Feet and brooms hit the strip that closes the gap under a wardrobe's cabinet. The same piece is used at front and rear, so 6,000 are needed a year.

- It fits between two sides 588 mm apart.
- The bottom board's underside is 90 mm above the floor. Three 8 mm dowels stand 20 mm down from it, at the middle and 192 mm either side.
- One 8 mm dowel stands 20 mm out of each side, 32 mm above the floor.
- All five dowels lie in one upright plane, 10 mm inside the cabinet's front or rear edge, which the strip may not pass.
- The cabinet stands on 3 mm glides, and the strip must not touch the floor.
- A kick of 300 N may land anywhere, down to the lower edge.
- It is assembled without glue and comes apart again.

A kick at the lower edge tries to swing the strip about its top joint. The end dowels stop that. With the force 87 mm below the top and the dowels 58 below it, a kick close to one end puts up to 300 x 87/58 = 450 N on a single dowel, or 9 MPa in shear.

I choose 16 mm plywood, since its crossed layers resist splitting round a dowel in the edge. About 4 mm of wood remains on each side of the hole, which is the place to watch in a kick test. A kick in the middle, carried by the ends alone, bends the strip at 300 x 588/4 over a section of about 3,600 mm³ at the middle dowel hole, or 12 MPa.

The piece is a sawn rectangle, 588 x 87 mm, which clears the floor by the height of the glides. Its five holes are 7.9 mm across and 21 deep, so the dowels grip dry.

CAD program (FreeCAD, mm):

```python
"""Plinth. Its top edge is at z = 0, which is 90 mm above the floor; the dowels' plane is y = 0."""

import FreeCAD as App
import Part
from FreeCAD import Vector

WIDTH = 620
T = 16  # board, bought faced with white melamine
FOOT_H = 3
PLINTH_TOP = 90
INNER = WIDTH - 2 * T
GRID = 32
PLINTH_DOWELS, PLINTH_END_DOWEL = (-6 * GRID, 0, 6 * GRID), 32  # into the bottom; low into the sides, to take a kick
DOWEL_D, DOWEL_L, DOWEL_IN_FACE = 8, 30, 10
DOWEL_HOLE = DOWEL_D - 0.1  # the flutes grip in it dry, so that the wardrobe knocks down again
DOWEL_EDGE = (DOWEL_HOLE / 2, DOWEL_L - DOWEL_IN_FACE + 1)  # radius, depth

board = Part.makeBox(INNER, T, PLINTH_TOP - FOOT_H, Vector(-INNER / 2, -T / 2, FOOT_H - PLINTH_TOP))
holes = [Part.makeCylinder(*DOWEL_EDGE, Vector(x, 0, 0), Vector(0, 0, -1)) for x in PLINTH_DOWELS]
for end in (-1, 1):
    holes.append(
        Part.makeCylinder(
            *DOWEL_EDGE,
            Vector(end * INNER / 2, 0, PLINTH_END_DOWEL - PLINTH_TOP),
            Vector(-end, 0, 0),
        )
    )

result = board.cut(holes)
Part.show(result)
```
